The mouth of an actuator's tube needs a removable closure that guides the chromed 107.9 mm rod, seals it and carries the outer buffer.

Depths are below the tube head's rim.
- Head: 146 mm outside; M134 × 2 thread to 36 mm, relief to 42 mm, 128 mm bore beyond. A grease nipple feeds in at 68 mm.
- Bronze bush for the rod: 116.09 mm outside, 75 mm long, with its own grease holes.
- Rod seal 120 mm outside, 9.5 mm wide; press-in wiper 121.3 mm outside, 8 mm wide.
- Buffer: rubber ring 124 by 109 mm, 40 mm long. The piston meets it at 146 mm.
- A sleeve with a 184 mm bore passes over the closure.
- Side load on the rod 10 kN; 20 kN outward when the buffer is hit.
- Salty, dusty air. 12 a year.

Guiding matters most, so the bush sits deep in the head, inside a 127.9 mm pilot that the 128 mm bore supports. Thread, pilot and bush seat are turned in one chucking, and the seat is then ground with the pilot clocked true, so the rod runs true to the tube. The material is C45; against the salt and dust the cap is painted and the part is bedded in the head with flange sealant.

The part reaches 106 mm into the head, where the buffer is bonded to its end face. Above the bush come the seal's groove, 10 mm wide, and the wiper's seat at the mouth. Between them the bore is 109 mm, clear of the chrome, so only bronze and rubber touch the rod. Less the 6 mm grease groove in its bore, the bush bears 10,000 / (108 × 69) = 1.3 MPa.

Grease enters a groove round the outside at 68 mm, passes four 3 mm holes and fills a second groove behind the bush.

A 146 mm cap, 14 mm thick, stops on the head's rim, level with its outside. Four 6 mm holes in it take a face spanner.

The part in build123d (millimetres):

```python
"""Gland; z = 0 is its inner end, 106 mm below the head's rim, and z points out of the tube."""

from collections import namedtuple
from build123d import *

Turned = namedtuple("Turned", "z outside bore edge", defaults=((), 1))
LEAD_IN = 1
EDGE_BREAK = 0.5  # of the cut edges that a hand meets
DOWN = (Align.CENTER, Align.CENTER, Align.MAX)
GREASE_HOLE_D = 3
GREASE_HOLE_L = 13
GREASE_HOLE_ANGLES = (45, 135, 225, 315)
PIN_HOLE = (6, 7)
GLAND_THREAD, GLAND_L, GLAND_CAP, GLAND_PILOT = 134, 120, 14, 128
HEAD_D = 146
BEARING_BUSH_D = 116
BEARING_BUSH_L = 76
ROD_SEAL_Z = 88
WIPER_Z = 112
GLAND_GREASE_Z, GREASE_GROOVE = 38, 3  # height and half width of the grooves that lead grease through gland and bush to the rod
GLAND_GROOVE = (GLAND_GREASE_Z - GREASE_GROOVE, GLAND_GREASE_Z + GREASE_GROOVE)
GLAND = Turned(0, [(GLAND_PILOT - 0.1, GLAND_GROOVE[0]), (GLAND_PILOT - 2.5, GLAND_GROOVE[1]), (GLAND_PILOT - 0.1, 72), (GLAND_THREAD, 100), (GLAND_THREAD - 3, GLAND_L - GLAND_CAP), (HEAD_D, GLAND_L)],
               [(BEARING_BUSH_D, GLAND_GROOVE[0]), (BEARING_BUSH_D + 2, GLAND_GROOVE[1]), (BEARING_BUSH_D, BEARING_BUSH_L), (109, ROD_SEAL_Z), (120, ROD_SEAL_Z + 10), (109, WIPER_Z), (121, GLAND_L)], 1.5)
BEARING_BUSH_BORE = 108.15  # pressing closes it by 0.07
GLAND_BUSH = Turned(1, [(BEARING_BUSH_D + 0.09, BEARING_BUSH_L)], [(BEARING_BUSH_BORE, GLAND_GROOVE[0]), (110.5, GLAND_GROOVE[1]), (BEARING_BUSH_BORE, BEARING_BUSH_L)])


def polar(radius, spread, angle, z=0):
    return Vector(radius, spread, z).rotate(Axis.Z, angle)


def ring(diameter, count, start=0):
    return [tuple(polar(diameter / 2, 0, start + 360 * k / count))[:2] for k in range(count)]


def contour(rows, z, side, edge):
    """(radius, z) along an outside (side 1) or a bore (side -1); standing corners are chamfered, those of grooves are not, and a shoulder over a relief is broken."""
    radii = [d / 2 for d, _ in rows]
    groove = [0 < k < len(rows) - 1 and r > 0 and side * (radii[k - 1] - r) > 0 < side * (radii[k + 1] - r) for k, r in enumerate(radii)]
    points = []
    for k, (r, (_, top)) in enumerate(zip(radii, rows)):
        for other, at, way in ((k - 1, z, 1), (k + 1, top, -1)):
            step = (0 if groove[other] else side * (r - radii[other])) if 0 <= other < len(rows) else r
            shoulder = side > 0 and 0 <= other < len(rows) and groove[other] and r > radii[other - way]
            size = min(edge, EDGE_BREAK if shoulder else step / 2)
            points += [(r - side * size, at), (r, at + way * size)][::way] if size > 0 else [(r, at)]
        z = top
    return points


def section(points):
    return Face(Wire.make_polygon([(r, 0, z) for r, z in points]))


def profile(shape):
    """Half the section of a turned shape."""
    bore = shape.bore or [(0, shape.outside[-1][1])]
    return section(contour(shape.outside, shape.z, 1, shape.edge) + contour(bore, shape.z, -1, min(shape.edge, LEAD_IN))[::-1])


def from_above(z, spots):
    return [Pos(x, y, z) for x, y in spots]


def from_side(radius, z, angles):
    """Places round a cylinder; their z points outward, their x down."""
    return [Rot(0, 0, angle) * Pos(radius, 0, z) * Rot(0, 90, 0) for angle in angles]


def drill(places, diameter, depth, lead_in=0):
    with Locations(*places):
        Cylinder(diameter / 2, depth, align=DOWN, mode=Mode.SUBTRACT)
        if lead_in:
            Cone(diameter / 2, diameter / 2 + lead_in, lead_in, align=DOWN, mode=Mode.SUBTRACT)


GLAND_GREASE_HOLES, BUSH_GREASE_HOLES = (from_side(d / 2, GLAND_GREASE_Z, GREASE_HOLE_ANGLES) for d in (GLAND.outside[1][0], GLAND_BUSH.outside[0][0]))

with BuildPart() as part:
    revolve(profile(GLAND), Axis.Z)
    drill(from_above(GLAND_L, ring(GLAND_THREAD - 1, 4)), *PIN_HOLE, EDGE_BREAK)
    drill(GLAND_GREASE_HOLES, GREASE_HOLE_D, GREASE_HOLE_L)

result = part.part
```
